A bright crescent is to mark the seam between the cast housing of a robot joint and its moulded ABS cap, and to centre that cap. Both are 152 mm in diameter, and the cap tapers by 0.7° away from the housing. Their rims are slanted: measured along the joint's axis, from the axis of its side port toward the cap, the housing's rim lies at 78 mm on the port's side and 24 mm on the opposite side, the cap's at 80 and 38 mm. The cap's wall is 2.5 mm, and three M3 screws in 3.4 mm holes hold the cap to the joint. Behind the housing's rim the drive board, 128 mm in diameter, stands out and must be cleared. It carries no load, is wiped down in a cleanroom, and is needed 240 times a year.

The two slanted rims leave a gap that grows from 2 mm to 14 mm round the joint, and the ring fills it. Outside it continues the cap's 0.7° taper, so cap and ring read as one surface, and the same taper lets it leave a mould.

It is ABS like the cap, because the two are glued together and should swell alike. Moulding gives a smooth face for the bright paint. At 240 a year the tool is a real expense, and I keep it simple: it opens along the axis, with no slides.

A lip 1.5 mm thick and 1.5 mm high reaches into the cap with 0.2 mm of play and centres it before the glue sets. That centres cap and ring on each other only: nothing on the ring reaches into the housing, and the cap's three screws place both there, with about 0.2 mm of play either way. The bore is about 143 mm, which clears the drive board by 7 mm all round.

That makes the ring 4.2 mm thick, more than moulded ABS likes. Sink marks are possible at the tall side, and filler under the paint would have to hide them.

CAD program (CadQuery, mm):

```python
"""Large trim ring."""

import math
import cadquery as cq

R = 76  # housing
BACK = 91  # end of the cap
SEAM = (-78, -24)  # z of the housing's slanted rim at the port and opposite it
TRIM = 14  # widest place of the trim ring

CAST_WALL = 4.5
CAP_WALL = 2.5
CAP_DRAFT = 0.7


def rim_plane(cap=False):
    """The slanted plane of the housing's rim, or of the cap's; it looks toward the output."""
    near, far = (SEAM[0] - 2, SEAM[1] - TRIM) if cap else SEAM
    return cq.Plane(origin=(0, 0, (near + far) / 2), xDir=(2 * R, 0, near - far), normal=(far - near, 0, 2 * R))


def slab(plane, thickness):
    """A plate on a slanted plane, wider than the housing."""
    return cq.Workplane(plane).rect(3 * R, 3 * R).extrude(thickness)


def cap_cone(r):
    """A drafted round that has the radius r at the highest place of the housing's rim."""
    top, end = [(r - (SEAM[1] - z) * math.tan(math.radians(CAP_DRAFT)), z) for z in (R, -BACK)]
    return (
        cq.Workplane("XZ")
        .polyline([(0, R), top, end, (0, -BACK)])
        .close()
        .revolve(360, (0, 0), (0, 1))
    )


def make_trim():
    """The bright crescent between housing and cap; its lip centres the cap on it. The cap lies toward -z, so the brief's heights are negative here."""
    lip = cap_cone(R - CAP_WALL - 0.2).intersect(slab(rim_plane(cap=True), -1.5))
    return (
        cap_cone(R)
        .intersect(slab(rim_plane(cap=True), 2 * TRIM))
        .cut(slab(rim_plane(), 2 * TRIM))
        .union(lip)
        .cut(cap_cone(R - CAST_WALL + 0.3))
    )


result = make_trim()
```
